- A small anchor for the strap that steadies a machine's mast in a van. One sits on each side, near the mast's foot.
- It is screwed to the outer wall of an upright, a tube 40 mm deep.
- Datum: the upright's front face. Two M5 threads lie 24 mm behind it, one above the other, 14 mm apart.
- The strap's hook is 8 mm thick and goes in from the front or the back.
- The strap pulls forward or back with up to 200 N.
- It gets knocked, splashed with mortar and touched by hands, and should be replaceable.
- 400 a year.

An angle of 3 mm sheet is enough: one leg lies on the upright, the other stands out with the hook's hole. It is laser cut, bent once with a 3 mm inside radius, and screwed on, so a bent one is changed in a minute.

The standing leg reaches 32 mm from the wall. Its 9 mm hole is 21 mm out, which leaves room for the hook beside the upright and 6.5 mm of steel at the tip.

The weakest section is the line of screws, where two 5.5 mm holes leave 19 mm of the 30 mm width. 200 N × 19.5 mm = 3.9 N m there gives 137 MPa, or about 140 MPa with the direct pull, against 235 MPa for S235.

The part is small enough to be tumbled, which takes the edges off for hands and straps. Zinc plating follows.

The part in OpenSCAD (millimetres):

```openscad
// Foot tab.
// Takes a strap when the mast travels; its foot lies on x = 0, and y = 0 is 4 mm behind the upright's front face.

$fn = 96;

CLEAR_5 = 5.5;
UPRIGHT_D = 40;
FRAME_Y = -70;
FRAME_FRONT = FRAME_Y - UPRIGHT_D / 2;
TAB_Z = 80;
TAB_T = 3;
TAB_W = 30;
TAB_L = 32;
FOOT_L = 30;
BEND_R = 3;  // inside radius
STRAP_D = 9;
SIDES = [-1, 1];
TAB_SCREWS = [for (s = SIDES) [FRAME_Y + 4, TAB_Z + s * 7]];
eps = 0.01;

// The section of a sheet folded at the origin, with legs along +x and +y; r is the inside radius.
module folded(x, y, t, r) {
    c = r + t;
    step = 360 / $fn;
    polygon(concat(
        [[0, y]],
        [for (a = [180:step:270]) [c + (r + t) * cos(a), c + (r + t) * sin(a)]],
        [[x, 0], [x, t]],
        [for (a = [270:-step:180]) [c + r * cos(a), c + r * sin(a)]],
        [[t, y]]
    ));
}

module foot_tab() {
    difference() {
        translate([0, 0, -TAB_W / 2])
            linear_extrude(TAB_W)
                folded(TAB_L, FOOT_L, TAB_T, BEND_R);

        // Screws into the upright
        for (p = TAB_SCREWS)
            translate([-eps, p[0] - FRAME_FRONT - 4, p[1] - TAB_Z])
                rotate([0, 90, 0])
                    cylinder(d = CLEAR_5, h = TAB_T + 2 * eps);

        // Strap hole
        translate([TAB_L - 11, TAB_T + eps, 0])
            rotate([90, 0, 0])
                cylinder(d = STRAP_D, h = TAB_T + 2 * eps);
    }
}

foot_tab();
```
